Design the fixed axle of the road wheel at each end of a track frame. The wheel's hub is 76 mm wide and holds two 6204 bearings (20 x 47 x 14, inner ring 28.6 mm outside), flush with its faces. The frame's side plates are 156 mm apart inside and have 13 mm holes for M12 bolts, put in from outside. Loose tubes fill the space between each bearing and its plate. The assembled wheel is lifted in from below. When the loaded machine tips over a sill, one wheel can carry 3.3 kN. Mud and water reach the ends. 600 axles a year.

As the wheel is lifted in from below, the axle can't pass through the plates. It ends between them and takes an M12 bolt in each end, tapped 28 mm deep. At the full 156 mm it would leave no play for lifting the wheel in between welded plates, so it is 155.4 mm long; the bolts then draw each plate in by 0.3 mm. The tubes' designer is asked to shorten each tube from 40 to 39.7 mm, as with tubes of 40 mm the hub and tubes alone would still fill the 156 mm.

A collar 48 mm long and 26 mm across in the middle keeps the inner rings apart: 76 less two bearings of 14. At 26 mm it backs the rings but stays inside their 28.6 mm, clear of the seals. With the shortened tubes, the tubes, rings and collar add up to the same 155.4 mm as the axle, so the tightened plates hold them in place.

At 3.3 kN each bearing passes on 1.65 kN, 46.7 mm from the plate: 77 N m, or 98 MPa in the solid 20 mm section. The drilled holes stop about 10 mm short of that place. C45 carries this without hardening.

The journals measure 19.99 mm over the zinc, so that the bearings slide on by hand; for a coat of 8 µm they are turned to 19.974 mm. The piece is alike at both ends, and it is zinc plated against rust.

The model, in build123d, which has the journals at 19.99 mm, their size over the zinc:

```python
"""End axle."""

import math
from build123d import *

PLATE = 6
PITCH = {3: 0.5, 4: 0.7, 5: 0.8, 6: 1, 8: 1.25, 10: 1.5, 12: 1.75, 16: 2}
TAP_DRILL = {4: 3.3, 8: 6.8, 10: 8.5, 12: 10.2, 16: 14}
TAP_DEPTH = {8: 18, 10: 24, 12: 28}
TAP_ROOM = 4  # pitches drilled beyond a blind thread
LEAD_IN = 0.5
PUSH = 0.01
CARRIAGE_W = 168
CARRIAGE_IN = CARRIAGE_W - 2 * PLATE
END_PLAY = 0.6  # for lifting the wheel in between the welded plates; the bolts take it up
WHEEL_HUB = 76
WHEEL_BEARING = (20, 47, 14, 28.6)
AXLE_COLLAR = 26
AXLE_BOLT = 12


def turned(outline):
    """A round piece about z from its half section, as (diameter, z)."""
    with BuildPart() as piece:
        with BuildSketch(Plane.XZ):
            Polygon(*[(d / 2, z) for d, z in outline], align=None)
        revolve(axis=Axis.Z)
    return piece.part


def both_ends(half):
    """A half section that is alike at both ends, from its half above z = 0."""
    return half + [(d, -z) for d, z in half[::-1]]


def tapped_end(thread, z):
    """The half section of a blind tapped hole in the end at z, from its mouth to the drill's point."""
    core, depth = TAP_DRILL[thread], TAP_DEPTH[thread]
    floor = z - depth - TAP_ROOM * PITCH[thread]
    return [(thread, z), (thread, z - depth), (core, z - depth), (core, floor), (0, floor - core / 2 * math.tan(math.radians(20)))]


def shaft_end(diameter, z):
    return [(diameter, z - LEAD_IN), (diameter - 2 * LEAD_IN, z)]


def axle_half(length, collar, diameter=WHEEL_BEARING[0] - PUSH, shoulder=AXLE_COLLAR):
    return [*([(shoulder, collar / 2), (diameter, collar / 2)] if collar else []), *shaft_end(diameter, length / 2)]


END_AXLE = axle_half(CARRIAGE_IN - END_PLAY, WHEEL_HUB - 2 * WHEEL_BEARING[2])
outside = END_AXLE
thread = AXLE_BOLT

result = turned(both_ends(outside + tapped_end(thread, outside[-1][1])))
```
